- Job: carries a gas pipe low in a metal printer's cabinet, so that the pipe doesn't hang on its hoses.
- Datum: the pipe's axis, which is level. The pipe is 32 mm across.
- Below: a steel base plate 8 mm thick, its top 80 mm under the axis. It may be drilled.
- Above: an existing cap closes over the pipe. It is 54 mm wide across the pipe and 16 mm along it, with its lower face 1 mm and its top 21 mm above the axis, and two 5.5 mm holes 42 mm apart.
- In front: a square tube runs parallel to the pipe. Its near face is 25 mm from the axis, its top 50 mm below the axis.
- Behind: a lift moves past. Stay within 35 mm of the axis.
- Load: 10 N of pipe, and a knock of 100 N along it.
- Dry air; 60 a year.

The cap sets the top: 54 mm wide, with a half-round seat of 16 mm radius. Carried straight down, that width would reach 27 mm forward and run 2 mm into the square tube.

So the foot is only 40 mm wide, 5 mm clear of the tube, and flares out only above the tube's top.

That makes a flat outline, milled from 16 mm thick 6061 aluminium, as thick as the cap. Two M5 threads in the top take the cap's screws. Two M6 threads in the foot, 24 mm apart, take screws from under the base plate, so nothing needs room beside the foot.

The knock bends the foot with 100 × 80 = 8 N m. With the threads taken off, the section is (40 − 12) × 16²/6 = 1195 mm³, which gives 7 MPa.

CAD program (build123d, mm):

```python
"""Pipe saddle. Its foot is narrower, to stand beside the square tube in front.

The origin is the cabinet's front left corner, on the floor: x runs right, y back, z up. The pipe's axis runs along x at y = 58, z = 160.
"""

import math
from typing import NamedTuple
from build123d import *

X, Y, Z = Vector(1, 0, 0), Vector(0, 1, 0), Vector(0, 0, 1)
ADD, CUT = Mode.ADD, Mode.SUBTRACT


class Bolts(NamedTuple):
    """A screwed joint: its screws, their places on the joint face, the way they go in, and the length they clamp."""
    kind: str
    d: float
    length: float
    points: list
    way: Vector
    grip: float


def span(size, middle=0):
    return middle - size / 2, middle + size / 2


def length_of(ends):
    return ends[1] - ends[0]


CAP = "Cap screw"
BUTTON = "Button screw"
PITCH = {3: 0.5, 4: 0.7, 5: 0.8, 6: 1, 8: 1.25, 16: 2}
BASE_Z = (72, 80)  # base plate
TUBE = 30
SILL = BASE_Z[1] + TUBE
CRADLE, CAP_BOLTS = 54, Bolts(CAP, 5, 30, [(0, y, 0) for y in span(42)], -Z, 21)  # cap over the pipe
PIPE = 32
STUB_Y = (58, 172)
BLOWER_AT = Vector(545, STUB_Y[1], 160)
PIPE_SADDLE_AT = Vector(290, STUB_Y[0], BLOWER_AT.Z)  # on the pipe's axis, left of the lift's widest part
PIPE_SADDLE_BOLTS = Bolts(BUTTON, 6, 20, [(PIPE_SADDLE_AT.X, y, BASE_Z[1]) for y in span(24, PIPE_SADDLE_AT.Y)], Z, 8)


def pose(at=(0, 0, 0), z=Z, x=None):
    """A place whose z axis points along z."""
    return Location(Plane(origin=at, z_dir=z, x_dir=x if x is not None else Y if abs(z.X) > 0.9 else X))


def across(axis, level):
    """The sketch plane square to an axis. Its coordinates are y, z for "x"; x, z for "y"; x, y for "z"."""
    return {"x": Plane.YZ.offset(level), "y": Plane.XZ.offset(-level), "z": Plane.XY.offset(level)}[axis]


def outline_on(plane, corners):
    """A polygon of corners (u, v) or (u, v, radius)."""
    with BuildSketch(plane) as sketch:
        Polygon(*[c[:2] for c in corners], align=None)
        for u, v, radius in (c for c in corners if len(c) == 3 and c[2]):
            fillet(sketch.vertices().sort_by_distance((u, v, 0))[0], radius)
    return sketch.sketch


def prism(axis, ends, corners, mode=ADD):
    """Extrudes an outline between two levels of an axis."""
    extrude(outline_on(across(axis, ends[0]), corners), length_of(ends), dir={"x": X, "y": Y, "z": Z}[axis], mode=mode)


def boss(d, points, way, length, mode=ADD):
    with Locations(*[pose(p, way) for p in points]):
        Cylinder(d / 2, length, align=(Align.CENTER, Align.CENTER, Align.MIN), mode=mode)


def holes(d, points, way, depth):
    boss(d, points, way, depth, CUT)


def tapped(bolts, at=Location(), depth=None):
    """The tapped holes of a joint, three pitches deeper than its screws reach."""
    with Locations(*[at * pose(p, bolts.way) for p in bolts.points]):
        Cylinder(bolts.d / 2, depth or math.ceil(bolts.length - bolts.grip + 3 * PITCH[bolts.d]),
                 align=(Align.CENTER, Align.CENTER, Align.MIN), mode=CUT)


def cradle(centre, side):
    """A post whose top takes half of a 32 pipe that runs along x. side: the corners (off its middle, z, radius) from its foot up."""
    half = [*side, (CRADLE / 2, centre.Z, 0)]
    prism("x", span(16, centre.X), [(centre.Y + way * y, z, r) for way in (1, -1) for y, z, r in half[::way]])
    holes(PIPE, [centre - X * 8], X, 16)
    tapped(CAP_BOLTS, Pos(centre))


with BuildPart() as part:
    cradle(PIPE_SADDLE_AT, [(20, BASE_Z[1], 0), (20, SILL + 3, 8), (CRADLE / 2, SILL + 15, 8)])
    tapped(PIPE_SADDLE_BOLTS)

result = part.part
```
